Cables rise through a cast duct in a robot's column and are tied near its top. A fitter reaches the tie through a hatch, which this part closes.

Measured from the hatch's centre, with x upright and y level on the duct's flat face:

- The hatch is 110 mm (x) by 96 mm (y), with 16 mm corners.
- M6 threads stand at x ±67, y ±59, in a wall 11 mm thick.
- The face is free for 86 mm to either side, 95 mm upward and 200 mm downward.
- Robots are made at 200 a year, with one hatch each.
- It must keep chips and splashes off the cables, come off with a hand tool, and bear an elbow or a dropped spanner. Nothing is fixed to it.

Only an elbow or a dropped spanner loads this cover, so the cheapest stiff sheet will do: DC01 steel, 2.5 mm, laser-cut and painted. The face is flat, which leaves nothing to bend.

I make it 156 × 140 mm. That overlaps the hatch by 23 mm above and below and 22 mm at the sides, so splashes running down the duct pass over the edge and not into the opening. The screw holes then keep 7.7 mm to the edge of the sheet, and the cover ends 16 mm short of the face's limits at the sides.

The four holes are 6.6 mm, which lets M6 screws find threads tapped in a casting. The corners are rounded at 6 mm, as hands work round them.

The part in OpenSCAD (millimetres):

```openscad
// Duct cover.

$fn = 96;

CLEARANCE_M6 = 6.6;

SHEET = 2.5;  // thickness of the cover
DUCT_COVER_SIZE = [156, 140];
DUCT_COVER_CORNER = 6;
DUCT_SCREWS = [67, 59];

eps = 0.01;


module corners(x, y) {
    for (i = [-1, 1], j = [-1, 1])
        translate([i * x, j * y])
            children();
}


module rounded(size, radius) {
    offset(r = radius)
        square([size.x - 2 * radius, size.y - 2 * radius], center = true);
}


difference() {
    linear_extrude(SHEET)
        rounded(DUCT_COVER_SIZE, DUCT_COVER_CORNER);

    corners(DUCT_SCREWS.x, DUCT_SCREWS.y)
        translate([0, 0, -eps])
            cylinder(d = CLEARANCE_M6, h = SHEET + 2 * eps);
}
```
